- Side wall of a portable analyzer; it carries the liquid pump (about 1.1 kg, its working forces closed within it) and half of the 36 N lifting load.
- Datum: lower front corner of the outer face; x inward, y rearward, z up, in mm.
- Stands between a base at z 0 and a lid at z 169.6, and between end plates at y 0 and y 149.
- Base and lid have 1.2 thick flanges at both ends that reach 11.3 into this height. Behind them sit M4 nuts, 7.9 across and 2 high, at x 6.5, z 5.3 and 164.3.
- M3 screws enter from below and above at x 15.5, y 16.5 and 141.5; one M2.5 enters from above at x 9.5, y 8.
- The pump's flat flank lies on the inner face. M3 screws enter it at (y, z): (10, 49.8), (38, 49.8), (38, 78.8), (12, 151.8), (12, 161.8).
- Needed: 60 a year.

The wall has to offer threads to screws that come from above and below, so its upper and lower edges are bent inward as 22 mm legs. Pressed-in nuts sit in them in 4.2 mm holes. The leg runs 3.3 mm past the widest part of the M3 nuts.

It is laser-cut and bent from 1.2 mm steel, then painted. The pump's own working forces stay within the pump, so the sheet carries only weight, through five plain 3.4 mm holes.

Each corner is notched twice. A cut 11.8 high and 1.5 deep leaves 0.5 mm beyond the end of the neighbour's flange and 0.3 mm behind it. A second, 3 high and 3.4 deep, clears the flange's bend and the M4 nut, which reaches 3.2 mm in. All corners get the same cuts, so the flat blank stays simple.

The model, in build123d:

```python
"""Left side. The solid's origin is the middle of the outer face, with x up, y forward and z inward; the brief's datum lies there at (-84.8, 74.5, 0).
Points of the whole product have x to the right, y rearward and z up; in them that datum is (0, 1.5, 10.2)."""

from math import radians, tan
from build123d import *

UP = (0, 0, 1)
RIGHT = (1, 0, 0)
ON = (Align.CENTER, Align.CENTER, Align.MIN)
CLEAR = {2: 2.4, 2.5: 2.9, 3: 3.4}
CLINCH_HOLE = {2.5: 4.2, 3: 4.2, 4: 5.4}


def corners(x, y):
    return [(i * x, j * y) for i in (-1, 1) for j in (-1, 1)]


WIDTH, DEPTH, HEIGHT = 127, 152, 172
FOOT_H = 9
TOP = FOOT_H + HEIGHT
PLATE_T = 1.5
SHEET_T = 1.2
BODY_DEPTH, SIDE_HEIGHT = DEPTH - 2 * PLATE_T, HEIGHT - 2 * SHEET_T
SIDE_LEG = 22
SIDE_NOTCHES = [(11.8, 1.5), (3, 3.4)]  # clear the legs of lid and base and their nuts
PANEL_SPOTS = [(WIDTH / 2 + x, y) for x in (-48, 48) for y in (18, 143)]  # lid screws above, feet below
EDGE_SPOTS = [(WIDTH / 2 + x, 9.5) for x in (-54, 54)]
PUMP = Vector(27.7, PLATE_T, 31)
FRAME_FIXINGS = [(10, 29), (38, 29), (38, 58), (12, 131), (12, 141)]
LEFT_SIDE = Plane((0, DEPTH / 2, FOOT_H + HEIGHT / 2), x_dir=UP, z_dir=RIGHT)


def on(plane, point):
    """Where a point of the product lies on a panel."""
    return tuple(plane.to_local_coords(Vector(point)))[:2]


def hole(start, way, d, depth, point=False):
    """A hole from start along way, with a flat floor or a 118 degree drill's point."""
    with Locations(Plane(start, z_dir=way)):
        Cylinder(d / 2, depth, align=ON, mode=Mode.SUBTRACT)
        if point:
            with Locations((0, 0, depth)):
                Cone(d / 2, 0, d / 2 / tan(radians(59)), align=ON, mode=Mode.SUBTRACT)


def pierce(spots, d, thickness, z=0):
    for x, y in spots:
        hole((x, y, z), UP, d, thickness)


def channel(width, leg, t):
    """A U of sheet, its web on z = 0."""
    with BuildSketch(Plane.XZ) as profile:
        with Locations((0, leg)):
            RectangleRounded(width, 2 * leg, 2 * t)
            RectangleRounded(width - 2 * t, 2 * (leg - t), t, mode=Mode.SUBTRACT)
        Rectangle(width, leg, align=(Align.CENTER, Align.MIN), mode=Mode.INTERSECT)
    return profile.sketch


LEFT_HOLES = [([on(LEFT_SIDE, PUMP + (0, y, z)) for y, z in FRAME_FIXINGS], CLEAR[3])]


def side_nuts(plane):
    """Where the holes of the clinch nuts start, on the outside of a side's two legs; the nuts sit on the inside."""
    spots = [(x, y, z) for x, y in PANEL_SPOTS for z in (FOOT_H + SHEET_T, TOP - SHEET_T)] + [(x, y, TOP - SHEET_T) for x, y in EDGE_SPOTS]
    return [p for p in (plane.to_local_coords(Vector(s)) for s in spots) if p.Z < SIDE_LEG]


def side(plane, holes):
    extrude(channel(SIDE_HEIGHT, SIDE_LEG, SHEET_T), BODY_DEPTH / 2, both=True)
    with Locations(corners(SIDE_HEIGHT / 2, BODY_DEPTH / 2)):
        for long, deep in SIDE_NOTCHES:
            Box(2 * long, 2 * deep, SIDE_LEG, align=ON, mode=Mode.SUBTRACT)
    for spots, d in holes:
        pierce(spots, d, SHEET_T)
    for p in side_nuts(plane):
        hole(p, (-p.X, 0, 0), CLINCH_HOLE[3], SHEET_T)


with BuildPart() as panel:
    side(LEFT_SIDE, LEFT_HOLES)

result = panel.part
```
